Needed: a tray in which the lower run of an energy chain lies, behind a moving carriage. The chain is 78 mm wide and 32 mm high, and weighs about 3 kg a metre with its cables. Take the chain's centreline and its fixed end as the datum, with y along the chain.

- The chain lies flat from y = 0 to 790 mm, then curls upward.
- Its end bracket takes two M5 screws at y = -18, 25 mm either side of the centreline.
- Supports below accept M6 screws from above, 51 mm right of the centreline, at y = -24, 36 and 524 mm. The deck underneath ends at y = 52.
- Room: a plate stands 55 mm to the left, another 66 mm to the right, and a rib ends at y = -50.

The carriage brakes sideways at 8 m/s². Make 300 a year.

The chain has to be carried well beyond the last support and kept from sliding out sideways. A channel does both. I bend it from 2.28 mm DC01 sheet, 109 mm wide, 34 mm high and 868 mm long, which ends about 34 mm past the point where the chain curls up.

The edges give the stiffness. A flat strip would sag about 1.3 mm over the free 300 mm under 30 N/m; with the edges it bends by less than 0.01 mm. They also stand almost as high as the chain. The supports are 51 mm to one side, so the channel twists a little too, which lowers the chain's centreline by less than 0.5 mm.

The channel isn't centred on the chain. On the left the wall has 3.7 mm of play. On the right there is 22.7 mm, where the M6 button heads sit clear of the chain by nearly 7 mm.

Five round holes, laser-cut in the flat, and two bends finish it, so it needs no tooling of its own.

The part in build123d (millimetres):

```python
"""Crosswise tray. The origin is its lower left corner at the bracket's end; the chain's centreline and fixed end, the brief's datum, are at x = 45, y = 44."""

from dataclasses import dataclass
from functools import cache
from build123d import *

SHEET, TRAY, CHASSIS = 1.52, 2.28, 4.76
PLATE_6 = 6.35
PLATE_25 = 25.4
BEND_R = {SHEET: 2, TRAY: 2.5, CHASSIS: 5, PLATE_6: 8}
CLEARANCE = {3: 3.4, 4: 4.5, 5: 5.5, 6: 6.6, 8: 9, 10: 11, 12: 13.5, 16: 17.5}
COUNTERBORE = {4: 8, 5: 10, 6: 11, 8: 15, 10: 18}
CAP, BUTTON, SUNK = "ISO4762", "ISO7380", "ISO10642"
HEADS = {CAP: {3: (5.5, 3), 4: (7, 4), 5: (8.5, 5), 6: (10, 6), 8: (13, 8), 10: (16, 10), 16: (24, 16)},
         BUTTON: {3: (5.7, 1.65), 4: (7.6, 2.2), 5: (9.5, 2.75), 6: (10.5, 3.3), 8: (14, 4.4), 10: (17.5, 5.5)},
         SUNK: {6: (13.44, 3.72)}}
SEAT_STOCK = 2


@dataclass(frozen=True)
class Guide:
    """A profile rail and its ball block, to ISO 12090."""
    width: float
    height: float
    waist: float
    pitch: float
    screw: int
    hole: float
    head: float
    sink: float
    top: float
    gap: float
    block_w: float
    body_w: float
    flange: float
    block_l: float
    steel_l: float
    along: float
    across: float
    thread: int
    deep: float
    port: float


GUIDE_30 = Guide(28, 26, 20.5, 80, 8, 9, 14, 12, 42, 6, 90, 58, 16, 97.4, 70, 52, 72, 10, 16, 33.5)
GUIDE_25 = Guide(23, 22, 16.6, 60, 6, 7, 11, 9, 40, 5.5, 48, 48, 10, 104.6, 78.6, 50, 35, 6, 8, 34)
GUIDE_20 = Guide(20, 17.5, 14.6, 60, 5, 6, 9.5, 8.5, 30, 4.6, 44, 44, 8, 92.2, 65.2, 50, 32, 5, 7, 24)
BEAM_H = 152.4
PAD_T = 6
BEAM_Z = 353
BEAM_TOP = BEAM_Z + BEAM_H
DECK_Z = BEAM_TOP + PAD_T + GUIDE_30.top - SEAT_STOCK
DECK_TOP = DECK_Z + PLATE_25
CROSS_X = -120
CROSS_W = 140
BAR = 38.1
TRAY_BEAM_X = -207
TRAY_PROP_Y = 900
ARM_Y = -233
STAGE_X = -100
STAGE_D = 64
STAGE_BACK = ARM_Y + STAGE_D / 2
BLOCK_PLATE_T = 12.7
ARM_W = 88
ARM_FACE = STAGE_X - GUIDE_20.top - BLOCK_PLATE_T
ARM_X = ARM_FACE - ARM_W / 2
BRACKET_Y = -420
HEAD_Y = STAGE_BACK + GUIDE_25.top
HEAD_REBATE = 10
CHAIN_H = 32
CHAIN_END_L = 36
CHAIN_END_T = 4
CHAIN_END_HOLES = 50
TRAVERSE_CHAIN_Y, TRAVERSE_CHAIN_R, TRAVERSE_CHAIN_X = 285, 75, (1255, -147, 1350)  # fixed end, moving end, loop
TRAVERSE_CHAIN_Z = DECK_Z - BAR - CHAIN_H / 2 - 2 * TRAVERSE_CHAIN_R
CROSS_CHAIN_X, CROSS_CHAIN_R, CROSS_CHAIN_Y = -258, 62, (376, 1070, 1155)
CROSS_CHAIN_Z, CROSS_TRAY_X, CROSS_TRAY_Y = DECK_TOP + TRAY + CHAIN_H / 2, (-303, -194), (332, 1200)
DUCT_Y = (-25, CROSS_CHAIN_Y[1])
LIFT_CHAIN_Z = (1520, 981, 1902)  # end on the arm, end on the head, loop
WAYS = {"+x": (1, 0, 0), "-x": (-1, 0, 0), "+y": (0, 1, 0), "-y": (0, -1, 0), "+z": (0, 0, 1), "-z": (0, 0, -1)}
HIGH = (Align.CENTER, Align.CENTER, Align.MAX)


def place(origin, z="+z", x=None):
    """A piece's origin, and the ways that its own z and x point."""
    return Location(Plane(origin, x_dir=WAYS[x or ("+y" if z[1] == "x" else "+x")], z_dir=WAYS[z]))


def facing(way, level, points):
    """Places on the plane at `level` that looks that way; points give the other two coordinates."""
    k = "xyz".index(way[1])
    return [place((*p[:k], level, *p[k:]), way) for p in points]


def within(parents, z, points, flip=False):
    """The same points at height z in each of several pieces."""
    return [parent * Pos(x, y, z) * Rot(180 * flip, 0, 0) for parent in parents for x, y in points]


CROSS_TRAY = place((CROSS_TRAY_X[0], CROSS_TRAY_Y[0], DECK_TOP))
DUCT = place((CROSS_X - CROSS_W / 2, DUCT_Y[0], CROSS_CHAIN_Z + 2 * CROSS_CHAIN_R - CHAIN_H / 2 - TRAY))
CHAIN_ENDS = [place((TRAVERSE_CHAIN_X[0], TRAVERSE_CHAIN_Y, TRAVERSE_CHAIN_Z - CHAIN_H / 2), x="-x"), place((TRAVERSE_CHAIN_X[1], TRAVERSE_CHAIN_Y, DECK_Z - BAR), "-z", "-x"),
              place((CROSS_CHAIN_X, CROSS_CHAIN_Y[0], DECK_TOP + TRAY), x="-y"), place((CROSS_CHAIN_X, CROSS_CHAIN_Y[1], DUCT.position.Z + TRAY), x="-y"),
              place((ARM_X, HEAD_Y + HEAD_REBATE, LIFT_CHAIN_Z[1]), "-y", "-z"), place((ARM_X, BRACKET_Y + TRAY, LIFT_CHAIN_Z[0]), "+y", "-z")]


@dataclass(frozen=True)
class Screws:
    """Screws of one size. A seat lies under a head and looks away from the shank; grip is what the screw passes before its thread."""
    name: str
    standard: str
    d: int
    length: int
    grip: float
    seats: list

    def placed(self):
        return [seat * make_screw(self.standard, self.d, self.length) for seat in self.seats]


CHAIN_END_SEATS = [(CHAIN_END_L / 2, side * CHAIN_END_HOLES / 2) for side in (-1, 1)]
CROSS_TRAY_SCREWS = Screws("Crosswise tray screw", BUTTON, 6, 35, PLATE_25 + TRAY, facing("+z", DECK_TOP + TRAY, [(TRAY_BEAM_X, y) for y in (352, 412, TRAY_PROP_Y)]))
CHAIN_END_SCREWS = Screws("Chain end screw", BUTTON, 5, 12, CHAIN_END_T, within(CHAIN_ENDS[:5], CHAIN_END_T, CHAIN_END_SEATS) + within(CHAIN_ENDS[5:], -TRAY, CHAIN_END_SEATS, flip=True))


def bore(seats, own, d, start, end):
    """Holes of diameter d from `start` to `end` below each seat, in the piece that stands at `own`."""
    with Locations(*(own.inverse() * seat * Pos(0, 0, -start) for seat in seats)):
        Cylinder(d / 2, end - start, align=HIGH, mode=Mode.SUBTRACT)


def clearance(screws, own, sunk=False):
    """The screws' clearance holes, counterbored if the heads are sunk."""
    bore(screws.seats, own, CLEARANCE[screws.d], -0.5, screws.grip)
    if sunk:
        bore(screws.seats, own, COUNTERBORE[screws.d], -35, 0)


def chain_end_holes(own):
    bore(CHAIN_END_SCREWS.seats, own, CLEARANCE[5], 0, CHAIN_END_T + TRAY)


def outline(corners, plane=Plane.XY):
    """A polygon; a third number rounds that corner."""
    with BuildSketch(plane) as sketch:
        Polygon(*(c[:2] for c in corners), align=None)
        for x, y, radius in (c for c in corners if len(c) == 3):
            fillet(sketch.vertices().sort_by_distance((x, y, 0))[0], radius)
    return sketch.sketch


def folded(corners, thickness, plane):
    """The section of a bent sheet that lies to the left of a line through the corners; a third number is a bend's own inside radius."""
    points = [Vector(*c[:2]) for c in corners]
    ways = [(b - a).normalized() for a, b in zip(points, points[1:])]
    lefts = [Vector(-way.Y, way.X) for way in ways]
    near, far = [corners[0]], [tuple(points[0] + lefts[0] * thickness)[:2]]
    for corner, point, before, after, way in zip(corners[1:-1], points[1:], lefts, lefts[1:], ways[1:]):
        inside = corner[2] if len(corner) == 3 else BEND_R[thickness]
        turns_left = before.dot(way) > 0
        near.append((*corner[:2], inside + thickness * turns_left))
        far.append((*tuple(point + (before + after) * (thickness / (1 + before.dot(after))))[:2], inside + thickness * (not turns_left)))
    return outline([*near, corners[-1], tuple(points[-1] + lefts[-1] * thickness)[:2], *far[::-1]], plane)


def turned(profile):
    """Half a section, as (radius, z), to revolve about z."""
    return outline(profile, Plane.XZ)


Y = (0, 1, 0)


@cache
def make_screw(standard, d, length):
    head, high = HEADS[standard][d]
    r, key = d / 2, {CAP: 0.8, BUTTON: 0.6, SUNK: 0.66}[standard] * d
    tip = [(0, -length), (r - 0.1 * d, -length), (r, 0.1 * d - length)]
    top = {CAP: [(r, 0), (head / 2, 0), (head / 2, 0.9 * high), (0.45 * head, high), (0, high)],
           BUTTON: [(r, 0), (head / 2, 0), (head / 2, 0.2 * high), (0.4 * head, 0.68 * high), (0.25 * head, high), (0, high)],
           SUNK: [(r, -high), (head / 2, 0), (0, 0)]}[standard]
    with BuildPart() as screw:
        revolve(turned(tip + top), Axis.Z)
        with BuildSketch(Plane.XY.offset(top[-1][1])):
            RegularPolygon(key / 2, 6, major_radius=False)
        extrude(amount=-0.55 * high, mode=Mode.SUBTRACT)
    return screw.part


width = CROSS_TRAY_X[1] - CROSS_TRAY_X[0]
with BuildPart() as tray:
    extrude(folded([(0, 34), (0, 0), (width, 0), (width, 34)], TRAY, Plane.XZ), CROSS_TRAY_Y[1] - CROSS_TRAY_Y[0], Y)
    clearance(CROSS_TRAY_SCREWS, CROSS_TRAY)
    chain_end_holes(CROSS_TRAY)

result = tray.part
```
